Please design the near side wall of an air-driven swing unit. Ties are welded between it and an opposite wall. Datum: x rearward from the arm's pivot, z up from the cylinder's axis, depth outward from the inner face.

- Pivot (0, 76): bearing 47 x 20, depth 2 to 22, 5 kN. A turning 54 mm cap starts at depth 36.
- Arm's 28 mm stop pin, reaching depth 27.5: swings at radius 110.7 from (-110, 64) to (12, -34).
- Stop blocks on seats at depth 14, 1.6 kN each. The front one, 42 x 25, has its underside at z 78 and is pushed up. The lower one lies within x 3 to 58 and z -82 to -18, meets the pin at x 26 and is pushed rearward.
- Track: 60 high about z 0, from x 31, its back at depth 3.
- 20 mm pins: (110, -71), (151, -71).
- 25 mm service pin: (-63.5, 76), (0, 12.5).
- Data plate, 85 square, on a seat at depth 14 about (135.5, 3.5): four M6, 64 apart. It covers a 26 mm greasing hole.
- Customer's face at depth 38: M10 at x 73 and 200, 10 mm dowels at x 103, all at z 72 and -103.
- End wall at x 219.

300 a year, in weld spatter.

The wall must be deep at the pivot and the customer's face but thin elsewhere, and it must weld. Cast steel from a sand pattern suits that at 300 a year. The web is 16 mm, the flanges 38 and the pivot boss 46. Drafted pockets with filleted floors save weight.

The boss is 68 mm across, which leaves 6.5 mm round the cap's 55 mm recess. The recess is 11 deep, so its floor lies 1 mm behind the cap.

The front edge follows an 86 mm radius about the pivot. The stop pin's near side runs at 96.7, so a cast edge clears it by about 11 mm. Below, a notch lets the pin reach its lower stop.

At the ends of its swing the pin comes nearer: 2 mm under the nose's edge at z 80, and 3 mm from the notch's edge at x 29. A steel sand casting can be that far out, so with both edges left as cast the pin could strike the wall before its stop. A 36 mm circle is therefore milled through the wall about each of the pin's resting places, (-110, 64) and (12, -34). It takes the nose's edge back to z 82 and the notch's to x 30, and leaves at least 4 mm round the pin, however far the casting stands proud.

The front block is pushed upward, so a lug stands over it and takes the 1.6 kN through a shim.

The casting carries 3 mm of stock on its inner face, customer's face, boss, and rear, top and bottom edges. These are milled, as are the track groove and the spot faces; the pockets stay as cast, and so does the front edge but for those two places.

CAD program (build123d, mm):

```python
"""Side plate near."""

import functools
import math
from build123d import *

LEAD = 0.5  # lead-in chamfer of bores, pins and spigots
STOCK = 3
DRAFT = 1.5
CAST_R, CAST_EDGE = 4, 2.5  # fillets of the castings, and their rounded edges
PITCH = {5: 0.8, 6: 1, 8: 1.25, 10: 1.5, 12: 1.75}
CLEAR = {5: 5.5, 6: 6.6, 8: 9, 10: 11}
SNUG = 0.02  # off the seat of a needle bearing (N6) or a dowel
ROD_Z = 112  # the rod's axis above the frame's underside
PIVOT = (0, 76)
LEVER_AT = (151, -71)
REST_AT = (110, -71)
WEB_T, SEAT_T, RELIEF_T, FLANGE_T, BOSS_T = 16, 14, 29, 38, 46
TOP, BOTTOM, REAR = 82, -ROD_Z, 219
TOP_IN, BOTTOM_IN, REAR_IN = 60, -93, 208
RIB = (78, 87)
RIB_HOLE_D, RIB_HOLE_AT = 8, (-30, 26)  # at this height and thickness
NOSE_X, NOSE_UNDER = -131, 80
HEAD_R, HEAD_X = 54, -14
ARC_R = 86  # the stop pin swings round this edge
TOE_X = -8
CORNER_BREAK, TOE_BREAK = 0.5, 1.5  # off the rear corners, and off the toe, whose draft takes 1 of it
NOTCH = [(3, -82), (14, -54), (29, -51), (29, -10)]
BOSS_D, BOSS_ROOT_D, BOSS_CORE_D = 68, 72, 38
FACE_FROM = 38  # the top flange is faced from here back, the bottom one over its whole length
EDGE_FROM, EDGE_R = 52, 10  # run-out of the machined top edge
GUSSET_X, GUSSET_Z, GUSSET_RUN = -67, (100, 111), 57
LUG_W, LUG_TOP_W, LUG_TOP, LUG_T = 28, 20, 123, 33
RELIEF_Z = (18, 53)
NEEDLE_OD = 47
BOSS_SINK_D, BOSS_SINK = 55, 11  # the shaft's retainer lies in it
LOCK_R, LOCK_D = 63.5, 25.4
LOCK_AT = [(-LOCK_R, PIVOT[1]), (0, PIVOT[1] - LOCK_R)]
MOUNT_ROWS = (72, -103)
MOUNT_AT = [(x, z) for x in (73, 200) for z in MOUNT_ROWS]
MOUNT_DOWEL_AT = [(103, z) for z in MOUNT_ROWS]
MOUNT_M, MOUNT_DEEP, MOUNT_DOWEL_D = 10, 18, 10
EDGE_HOLE_T, TOP_HOLES_X, BOTTOM_HOLES_X = 27, (58, 180), (14, 180)
SEAT_PLAY, SEAT_R = 1, 7  # spot faces stand this far round what they carry
RUN_OUT_AT, RUN_OUT_D = (33, -11), 50  # the round end of the lower stop's spot face
DATA_AT = (135.5, 3.5)
DATA_W = 85
DATA_PITCH = 64
DATA_TAP = 8
ACCESS_AT, ACCESS_D = (DATA_AT[0], 0), 26  # rollers and tracks are greased through it
KEEPER_AT = ((LEVER_AT[0] + REST_AT[0]) / 2, LEVER_AT[1])
KEEPER_PITCH = LEVER_AT[0] - REST_AT[0]
KEEPER_W = 24
STOP_T = 20
NOSE_STOP_L, NOSE_STOP_H, NOSE_STOP_X, NOSE_STOP_PITCH = 42, 25, -110, 25
SHIM_T = 1
LOWER_STOP = [(3, -52), (12, -78), (24, -82), (58, -55), (58, -18), (34, -18)]
LOWER_SCREWS_AT, LOWER_BUTTON_AT = [(45, -26), (45, -49)], (26, -63)
STOP_DOWEL_AT = (45, -37.5)
STOP_DOWEL_D = 8
TRACK_X = (31, 217)
TRACK_H = 60
TRACK_CORNER = 11
TRACK_GAP, TRACK_SUNK, TRACK_PLAY = 35.1, 3, 0.1
TRACK_HOLES_AT = [(x, z) for x in (118, 153) for z in (-24, 24)]
STOP_PIN_AT = (-110, -12)
STOP_PIN_D = 28
PIN_ROOM = 4  # milled clear round the stop pin where it rests, as the cast edges there can stand 3 proud
ROLLER_D = 35
LEVER_PIN_D = 20
TRACK_Z = (ROLLER_D - TRACK_GAP) / 2  # the rollers stand against the upper rails; a side force the other way takes them down by the play
TRACK_SCREWS_AT = [(x, z + TRACK_Z) for x, z in TRACK_HOLES_AT]
NOSE_FACE = PIVOT[1] + STOP_PIN_AT[1] + STOP_PIN_D / 2
NOSE_STOP_AT = (NOSE_STOP_X, NOSE_FACE + NOSE_STOP_H / 2)
NOSE_SCREWS_AT = [(NOSE_STOP_X + s * NOSE_STOP_PITCH / 2, NOSE_STOP_AT[1]) for s in (-1, 1)]
LUG_UNDER = NOSE_FACE + NOSE_STOP_H + SHIM_T
PIN_RESTS_AT = [(PIVOT[0] + STOP_PIN_AT[0], PIVOT[1] + STOP_PIN_AT[1]), (PIVOT[0] - STOP_PIN_AT[1], PIVOT[1] + STOP_PIN_AT[0])]  # on the nose stop, and a quarter turn on


def square(pitch, about=(0, 0), other=None):
    return [(about[0] + a * pitch / 2, about[1] + b * (other or pitch) / 2) for a, b in ((-1, -1), (1, -1), (1, 1), (-1, 1))]


DATA_SCREWS_AT = square(DATA_PITCH, DATA_AT)


def half_section(points):
    """The half section of a round piece about Z, from (diameter, z) corners."""
    with BuildSketch(Plane.XZ) as section:
        Polygon(*[(d / 2, z) for d, z in points], align=None)
    return section.sketch


def box_sketch(x, y, radius=0, plane=Plane.XY):
    with BuildSketch(plane) as box:
        with Locations((sum(x) / 2, sum(y) / 2)):
            Rectangle(abs(x[1] - x[0]), abs(y[1] - y[0]))
        if radius:
            fillet(box.vertices(), radius)
    return box.sketch


@functools.cache
def cutter(*steps, point=140, lead=0, lead_out=0):
    """A hole from z = 0 downward, as (diameter, depth) steps. point: the drill's angle, None for a flat floor."""
    first, (last, deep) = steps[0][0], steps[-1]
    corners, z = [(0, 0), (first + 2 * lead, 0)], -lead
    for d, depth in steps:
        corners += [(d, z), (d, -depth)]
        z = -depth
    if lead_out:
        corners[-1:] = [(last, lead_out - deep), (last + 2 * lead_out, -deep)]
    corners.append((0, -deep - (last / 2 / math.tan(math.radians(point / 2)) if point else 0)))
    with BuildPart() as hole:
        revolve(half_section(list(dict.fromkeys(corners))), Axis.Z)
    return hole.part


def through(d, thickness, lead=0):
    return cutter((d, thickness), point=None, lead=lead, lead_out=lead)


def drill_depth(m, depth):
    return depth + 3 * PITCH[m]


def tapped(m, depth):
    return cutter((m, depth), (m - PITCH[m], drill_depth(m, depth)))


def countersunk(m, thickness):
    """For a screw to ISO 10642."""
    return cutter((CLEAR[m], thickness), point=None, lead=(2.24 * m - CLEAR[m]) / 2)


def sink(tool, z, places):
    """Cuts a hole at each (x, y), from the height z down."""
    with Locations(*[(x, y, z) for x, y in places]):
        add(tool, mode=Mode.SUBTRACT)


def sink_from(tool, normal, places):
    """Cuts a hole at each (x, y, z), into a face that looks along normal."""
    with Locations(*[Plane(origin=p, z_dir=normal).location for p in places]):
        add(tool, mode=Mode.SUBTRACT)


def drafted(sketch, height, angle=DRAFT):
    """A sketch that lies level, raised by height (or sunk), with its sides leaning in."""
    way = (0, 0, math.copysign(1, height))
    with BuildPart() as body:
        extrude(sketch, amount=abs(height), dir=way)
        draft([f for f in body.faces() if abs(f.normal_at().Z) < 0.5], Plane(origin=(0, 0, sketch.center().Z), z_dir=way), angle)
    return body.part


def side_outline():
    head_end = (HEAD_X + math.sqrt(HEAD_R**2 - (TOP + STOCK - PIVOT[1]) ** 2), TOP + STOCK)
    crown, under, front = (HEAD_X, PIVOT[1] + HEAD_R), (0, PIVOT[1] - ARC_R), (-ARC_R, PIVOT[1])
    with BuildSketch(Plane.XY.offset(-STOCK)) as outline:
        with BuildLine():
            Polyline(head_end, (REAR + STOCK, TOP + STOCK), (REAR + STOCK, BOTTOM - STOCK), (TOE_X, BOTTOM - STOCK), (TOE_X, BOTTOM_IN + 1), *NOTCH, under)
            RadiusArc(under, front, ARC_R)
            Polyline(front, (-ARC_R, NOSE_UNDER), (NOSE_X, NOSE_UNDER), (NOSE_X, crown[1]), crown)
            RadiusArc(crown, head_end, HEAD_R)
        make_face()
        smooth = [Vector(p) for p in (crown, under, front)]
        fillet([v for v in outline.vertices() if all((Vector(v) - p).length > 0.1 for p in smooth)], CAST_R - 1)
    return outline.sketch


def cast_pocket(corners):
    """A drafted pocket down to the web, with fillets round its floor."""
    with BuildSketch(Plane.XY.offset(FLANGE_T + STOCK)) as mouth:
        Polygon(*corners, align=None)
        fillet(mouth.vertices(), CAST_R + 2)
    with BuildPart() as pocket:
        add(drafted(mouth.sketch, WEB_T - FLANGE_T - STOCK, DRAFT + 0.5))
        fillet(pocket.faces().sort_by(Axis.Z)[0].edges(), CAST_R)
    return pocket.part


def cast_boss(root_d, top_d, z0, z1, sunk, root_r, top_r=0):
    """A drafted boss with a fillet at its root; it starts inside what it stands on."""
    with BuildPart() as boss:
        with BuildSketch(Plane.XZ) as section:
            foot = root_d / 2 + root_r
            Polygon((0, z0 - sunk), (foot, z0 - sunk), (foot, z0), (root_d / 2, z0), (top_d / 2, z1), (0, z1), align=None)
            fillet(section.vertices().sort_by_distance((root_d / 2, z0, 0))[0], root_r)
            if top_r:
                fillet(section.vertices().sort_by_distance((top_d / 2, z1, 0))[0], top_r)
        revolve(axis=Axis.Z)
    return boss.part


@functools.cache
def side_casting():
    """A side plate as it leaves the sand. X along the frame, Y up, Z outward from the inner face."""
    far = 2 * ARC_R
    with BuildSketch(Plane.XY.offset(SEAT_T)) as lug:  # it backs the nose stop
        with Locations((NOSE_STOP_X, 0)):
            Polygon((-LUG_W / 2, LUG_UNDER - STOCK), (LUG_W / 2, LUG_UNDER - STOCK), (LUG_TOP_W / 2, LUG_TOP), (-LUG_TOP_W / 2, LUG_TOP), align=None)
        fillet(lug.vertices(), CAST_R - 1)
    with BuildPart() as gusset:
        with BuildSketch(Plane.YZ.offset(GUSSET_X)) as section:
            (low, high), foot, crest = GUSSET_Z, CAST_EDGE + 1, BOSS_T - 2
            Polygon((low - foot, SEAT_T), (high + foot, SEAT_T), (high + foot, WEB_T), (high, WEB_T), (high - 1, crest), (low + 1, crest), (low, WEB_T), (low - foot, WEB_T), align=None)
            fillet([section.vertices().sort_by_distance((at, WEB_T, 0))[0] for at in GUSSET_Z], CAST_EDGE)
        extrude(amount=-GUSSET_X)
        split(bisect_by=Plane(origin=(GUSSET_X + 1, 0, WEB_T), z_dir=(WEB_T - BOSS_T, 0, GUSSET_RUN)), keep=Keep.BOTTOM)
    with BuildPart() as casting:
        add(drafted(side_outline(), FLANGE_T + 2 * STOCK))
        add(cast_pocket([(RIB[1], BOTTOM_IN), (REAR_IN, BOTTOM_IN), (REAR_IN, TOP_IN), (RIB[1], TOP_IN)]), mode=Mode.SUBTRACT)
        add(cast_pocket([(-far, BOTTOM_IN), (RIB[0], BOTTOM_IN), (RIB[0], TOP_IN), (0, TOP_IN), (0, TOP + STOCK + 2), (RIB[0], TOP + STOCK + 2), (RIB[0], far), (-far, far)]), mode=Mode.SUBTRACT)
        fillet(casting.edges().sort_by_distance((NOSE_X + 30, PIVOT[1] + HEAD_R, WEB_T))[0], CAST_EDGE - 1)
        with Locations(PIVOT):
            add(cast_boss(BOSS_ROOT_D, BOSS_D, WEB_T, BOSS_T + STOCK, 2, CAST_EDGE))
        fillet(casting.edges(Select.NEW), CAST_EDGE - 0.5)
        add(gusset.part)
        fillet([casting.edges().sort_by_distance((GUSSET_X + GUSSET_RUN / 2, at, (WEB_T + BOSS_T) / 2))[0] for at in GUSSET_Z], CAST_EDGE - 1)
        add(drafted(lug.sketch, LUG_T - SEAT_T, DRAFT + 0.5))
        fillet(casting.edges(Select.NEW), CAST_EDGE)
        with Locations((*PIVOT, -STOCK)):
            Cone(BOSS_CORE_D / 2, BOSS_CORE_D / 2 + 2, BOSS_T + 2 * STOCK, align=(Align.CENTER, Align.CENTER, Align.MIN), mode=Mode.SUBTRACT)
    return casting.part


def side_seats():
    """The spot faces for data plate, keeper, lower stop and nose stop."""
    with BuildSketch(Plane.XY.offset(SEAT_T)) as seats:
        with Locations(DATA_AT):
            RectangleRounded(DATA_W + 2 * SEAT_PLAY, DATA_W + 2 * SEAT_PLAY, SEAT_R)
        with Locations(KEEPER_AT):
            SlotCenterToCenter(KEEPER_PITCH, KEEPER_W + 2 * SEAT_PLAY)
        add(box_sketch((NOSE_X - 2 * SEAT_R, NOSE_STOP_X + NOSE_STOP_L / 2 + SEAT_R), (NOSE_FACE - SEAT_R, LUG_UNDER), SEAT_R))
        with BuildSketch(mode=Mode.PRIVATE) as lower:
            Polygon((-4, LOWER_STOP[-1][1] + 3), (-4, LOWER_STOP[2][1] - 2), (LOWER_STOP[2][0] + 2, LOWER_STOP[2][1] - 2), (LOWER_STOP[3][0] + 3, LOWER_STOP[3][1] - 1), (LOWER_STOP[4][0] + 3, LOWER_STOP[4][1] + 3), align=None)
            fillet(lower.vertices(), SEAT_R)
        add(lower.sketch)
    return seats.sketch


def track_groove():
    return box_sketch((TRACK_X[0] - 4, REAR + 20), [TRACK_Z + s * (TRACK_H + TRACK_PLAY) / 2 for s in (-1, 1)], TRACK_CORNER - 2)


@functools.cache
def make_side_plate_near():
    reach = 400
    with BuildPart() as plate:
        add(side_casting())
        split(bisect_by=Plane.XY, keep=Keep.TOP)  # inner face
        split(bisect_by=Plane.XY.offset(BOSS_T), keep=Keep.BOTTOM)
        split(bisect_by=Plane.YZ.offset(REAR), keep=Keep.BOTTOM)
        split(bisect_by=Plane.XZ.offset(-BOTTOM), keep=Keep.BOTTOM)
        for corner, way in (((REAR - CORNER_BREAK, TOP), (1, 1)), ((REAR - CORNER_BREAK, BOTTOM), (1, -1)), ((TOE_X + TOE_BREAK, BOTTOM), (-1, -1))):
            split(bisect_by=Plane(origin=corner, z_dir=way), keep=Keep.BOTTOM)
        extrude(box_sketch((EDGE_FROM - EDGE_R, reach), (TOP, TOP + 2 * EDGE_R + 1), EDGE_R), amount=BOSS_T, mode=Mode.SUBTRACT)
        extrude(box_sketch((FACE_FROM, reach), (-reach, reach), plane=Plane.XY.offset(FLANGE_T)), amount=BOSS_T, mode=Mode.SUBTRACT)
        extrude(box_sketch((-reach, reach), (-reach, 0), plane=Plane.XY.offset(FLANGE_T)), amount=BOSS_T, mode=Mode.SUBTRACT)
        extrude(box_sketch((REAR_IN - 10, reach), RELIEF_Z, plane=Plane.XY.offset(RELIEF_T)), amount=BOSS_T, mode=Mode.SUBTRACT)
        extrude(side_seats(), amount=LUG_T, dir=(0, 0, 1), mode=Mode.SUBTRACT)
        sink(through(RUN_OUT_D, LUG_T - SEAT_T), LUG_T, [RUN_OUT_AT])
        sink(through(STOP_PIN_D + 2 * PIN_ROOM, BOSS_T), BOSS_T, PIN_RESTS_AT)  # trims the edges of nose and notch
        extrude(track_groove(), amount=TRACK_SUNK, mode=Mode.SUBTRACT)
        sink(cutter((BOSS_SINK_D, BOSS_SINK), (NEEDLE_OD - SNUG, BOSS_T), point=None, lead=LEAD, lead_out=LEAD), BOSS_T, [PIVOT])
        sink(through(LOCK_D, BOSS_T), BOSS_T, LOCK_AT)
        sink(through(ACCESS_D, SEAT_T), SEAT_T, [ACCESS_AT])
        sink(through(LEVER_PIN_D, SEAT_T, LEAD), SEAT_T, [LEVER_AT, REST_AT])
        sink(through(6, SEAT_T), SEAT_T, [KEEPER_AT, *NOSE_SCREWS_AT, *LOWER_SCREWS_AT])
        sink(tapped(6, DATA_TAP), SEAT_T, DATA_SCREWS_AT)
        sink(through(8, SEAT_T), SEAT_T, [LOWER_BUTTON_AT])
        sink(through(STOP_DOWEL_D - SNUG, SEAT_T), SEAT_T, [STOP_DOWEL_AT])
        sink(countersunk(6, SEAT_T), SEAT_T, TRACK_SCREWS_AT)
        sink(tapped(MOUNT_M, MOUNT_DEEP), FLANGE_T, MOUNT_AT)
        sink(cutter((MOUNT_DOWEL_D, MOUNT_DEEP), (MOUNT_DOWEL_D - 0.3, MOUNT_DEEP + 2), lead=LEAD), FLANGE_T, MOUNT_DOWEL_AT)
        sink_from(through(MOUNT_M, TOP - TOP_IN + 2), (0, 1, 0), [(x, TOP, EDGE_HOLE_T) for x in TOP_HOLES_X])
        sink_from(through(MOUNT_M, BOTTOM_IN - BOTTOM + 2), (0, -1, 0), [(x, BOTTOM, EDGE_HOLE_T) for x in BOTTOM_HOLES_X])
        sink_from(countersunk(6, LUG_TOP - LUG_UNDER), (0, 1, 0), [(NOSE_STOP_X, LUG_TOP, SEAT_T + STOP_T / 2)])
        sink_from(through(RIB_HOLE_D, RIB[1] - RIB[0] + 4), (-1, 0, 0), [(RIB[0] - 2, *RIB_HOLE_AT)])
    return plate.part


result = make_side_plate_near()
```
